Two battery packs stand side by side on a drone, under a sheet-metal band. They must not rattle or rub, and one kind of pad should serve both places where they could.

- Packs: 150 long, 80 wide and 80 mm high, 1.8 kg each, edges chamfered 2 mm.
- Place 1: upright between the packs, in a gap of 4 mm.
- Place 2: on top, across both packs, under a band 30 mm wide and 165 mm long inside. The gap is again 4 mm.
- The pad must still press if a gap grows by 1 mm.
- It stays in place when a pack is changed.
- Temperature -40 to 50 °C, constant vibration.
- Two per aircraft, 80 a year.

Both gaps are 4 mm, so one flat pad fits both if its outline suits the smaller space in each direction. The band is 30 mm wide, which sets the width at 28. The packs are 150 mm long with chamfered edges, so a length of 136, which ends 7 mm short of the pack at each end, keeps the pad on flat surface. On top, the same length reaches well over both packs.

The pad is 6 mm thick and is squeezed by 2, a third of its height. If the gap opens to 5 mm it is still pressed by 1 mm when new. Foam that stays squeezed takes a set, and if it lost half of the squeeze, nothing would be left. So the sheet must be closed-cell silicone sponge, which stays soft at -40 °C, with a compression set of at most 25 % of the squeeze, measured at 70 °C or more: that costs 0.5 mm and leaves 0.5 mm. EPDM sponge will not do: its usual 25 % is measured over a day at room temperature, and in long warmth it can lose more than half.

It is cut by laser from foam sheet. That needs no cutting die, and 80 a year would not repay one. The corners are rounded to 2 mm. There are no holes, because the pad is glued on, with neutral-curing silicone adhesive, as other glues hardly hold on silicone: the top one to the band, the upright one to the tray under the packs, where it stands on a long edge. Glued to a pack, it would leave with that pack, and a new pack without a pad would stand loose across the 4 mm gap. The tray has a plain strip 16 mm wide there, which must stay free of holes. At the tray the packs' chamfers widen the gap to 8 mm, so the glued edge, 6 mm wide, is not squeezed. The upright pad presses only low on the packs, up to 28 mm; the top pad and their own weight keep them from tipping together. To change a pack, the band is taken off and the pack is slid 3 mm outward before it is lifted, so that it does not drag on the pad. The new pack is set down as far out and pushed in. The program names the sponge and the adhesive in its comments.

CAD program (CadQuery, mm):

```python
"""Battery pad."""

import cadquery as cq

PAD = 6  # closed-cell silicone sponge, compression set at most 25 % at 70 C or more
# Glued with neutral-curing silicone: the top pad flat to the band, the upright one by a long edge to the tray
BATTERY_PAD = ((-14, -68), (14, -68), (14, 68), (-14, 68))


def make_mat(points, thickness, radius=2):
    return cq.Workplane("XY").polyline(points).close().extrude(thickness).edges("|Z").fillet(radius)


result = make_mat(BATTERY_PAD, PAD)
```
